One of these lies on each end of a servo motor's stator core, and keeps the coils off the steel. Datum: the core's end face and axis.

- Core: bore Ø78; twelve teeth 11 wide, with slots from 40.5 to 53.5 mm radius; rim notches 4.2 wide from 58.8 mm radius outward, behind each tooth.
- Slot liners: 0.5 mm thick, against the slots' walls. They are in place first, and stand 2.5 mm out of the core's end.
- Coils: 0.85 mm wire wound tight round each tooth, building up 5.7 mm over its support. Slot wedges slide in afterwards at the inner end of each slot.
- Rear end only: a wiring ring rests 11 mm above the core; its skirt has an inside diameter of 112.6.
- A rotor of Ø76.5 passes through. The outside must pass a Ø121 bore.
- About 130 °C in service; flame-retardant.
- 20,000 a year.

The wire's pull and the heat call for a stiff plastic, so I mould it in glass-filled, flame-retardant PA6. One shape serves both ends of the core.

A 1.5 mm plate copies the core's end. Over each tooth stands a saddle 4.5 high with edges of R2, so the wire bends gently and does not cut into a steel corner. The saddle is hollow from below, which keeps the walls near 1.5 mm and avoids sinks.

Cheeks rise to 11 mm at both ends of the saddle. The coil tops out at about 10.2, so the cheeks contain it, and at the rear they carry the wiring ring clear of the wire. Two short ribs at each inner cheek keep turns out of the wedges' way.

Three pegs, 4.0 wide and 2.5 long, enter the core's notches and hold the angle until the coils trap the part. The outside is Ø120.4, which passes the bore. A flat on the rim takes the gate.

CAD program (build123d, mm):

```python
"""End insulator. Lies on the end of the core: for each tooth a hollow saddle between two cheeks. Three pegs enter the core's notches."""

from math import cos, radians, tan
from build123d import *

DRAFT = 1
STATOR_BORE = 78
TEETH, TOOTH_W, SLOT_FROM, SLOT_TO, SLOT_MOUTH, SLOT_CORNER = 12, 11, 40.5, 53.5, 3.2, 0.5
TOOTH_ANGLE = 360 / TEETH
NOTCH_W, NOTCH_R = 4.2, 58.8  # the winder indexes the core by its notches
LINER_T = 0.5
LINER_LIP = 3.6
INSULATOR_R, INSULATOR_T, GATE_FLAT, SADDLE_H, SADDLE_CORNER, CHEEK_H = 60.2, 1.5, 59.2, 4.5, 2, 11
WIRE_PITCH = 0.93
LAYERS = (12, 11, 12, 11, 10, 6, 2)
COIL_FROM = SLOT_TO - LINER_T - LAYERS[0] * WIRE_PITCH
UP = (Align.CENTER, Align.CENTER, Align.MIN)


def slope(angle):
    return tan(radians(angle))


def edges_at(builder, z):
    """The edges that lie wholly in the plane at z."""
    return ShapeList(e for e in builder.edges() if all(abs((e @ t).Z - z) < 1e-4 for t in (0, 0.3, 0.6)))


def slot_line(inset=0.0, lip=LINER_LIP):
    """The wall of the slot that lies about +x, from one tooth's tip round to the other's."""
    side, near, far = TOOTH_W / 2 + inset, SLOT_FROM + inset, SLOT_TO - inset
    lower = [Vector(p).rotate(Axis.Z, -TOOTH_ANGLE / 2) for p in ((near, TOOTH_W / 2 + lip), (near, side), (far, side))]
    return [*lower, Vector(far / cos(radians(TOOTH_ANGLE / 2)), 0), *[Vector(p.X, -p.Y) for p in lower[::-1]]]


def slot_face():
    """One slot, with its mouth toward the axis."""
    with BuildSketch() as slot:
        Polygon(*slot_line(lip=SLOT_FROM * slope(TOOTH_ANGLE / 2) - TOOTH_W / 2)[:-1], align=None)
        fillet(slot.vertices().filter_by(lambda v: abs(v.Y) > 1), SLOT_CORNER)
        with Locations((SLOT_FROM, 0)):
            Rectangle(6, SLOT_MOUTH)
    return slot.face()


def stator_face(outer_r, inner_r):
    """A ring with twelve slots; a tooth lies on +x."""
    with BuildSketch() as face:
        Circle(outer_r)
        Circle(inner_r, mode=Mode.SUBTRACT)
        with PolarLocations(0, TEETH, TOOTH_ANGLE / 2):
            add(slot_face(), mode=Mode.SUBTRACT)
    return face.sketch


middle, span = (SLOT_FROM + SLOT_TO) / 2, SLOT_TO - SLOT_FROM
with BuildPart() as bobbin:
    with Locations((middle, 0)):
        Box(span + 1.6, TOOTH_W, SADDLE_H, align=UP)
    fillet(edges_at(bobbin, SADDLE_H).filter_by(Axis.X), SADDLE_CORNER)
    with BuildSketch(Plane.XY.offset(INSULATOR_T)):
        with Locations((SLOT_FROM, 0)):
            Rectangle(1.3, 16, align=(Align.MAX, Align.CENTER))
            # Two ribs keep the turns off the wedges' seats
            with GridLocations(0, TOOTH_W - INSULATOR_T, 1, 2):
                Rectangle(COIL_FROM - SLOT_FROM, 1.2, align=(Align.MIN, Align.CENTER))
        with Locations((SLOT_TO, 0)):
            Rectangle(1.6, 22, align=(Align.MIN, Align.CENTER))
    extrude(amount=CHEEK_H - INSULATOR_T, taper=DRAFT)
with BuildPart() as insulator:
    extrude(stator_face(INSULATOR_R, STATOR_BORE / 2 + 0.1), INSULATOR_T)
    split(bisect_by=Plane.ZX.offset(-GATE_FLAT))
    with PolarLocations(0, TEETH):
        add(bobbin.part)
    with BuildSketch(), PolarLocations(middle, TEETH):
        Rectangle(span - 1, TOOTH_W - 2 * INSULATOR_T)
    extrude(amount=SADDLE_H - INSULATOR_T, taper=10, mode=Mode.SUBTRACT)
    with BuildSketch(), PolarLocations(NOTCH_R + 0.1, 3):
        Rectangle(1.2, NOTCH_W - 0.2, align=(Align.MIN, Align.CENTER))
    extrude(amount=-2.5, taper=3)

result = insulator.part
```
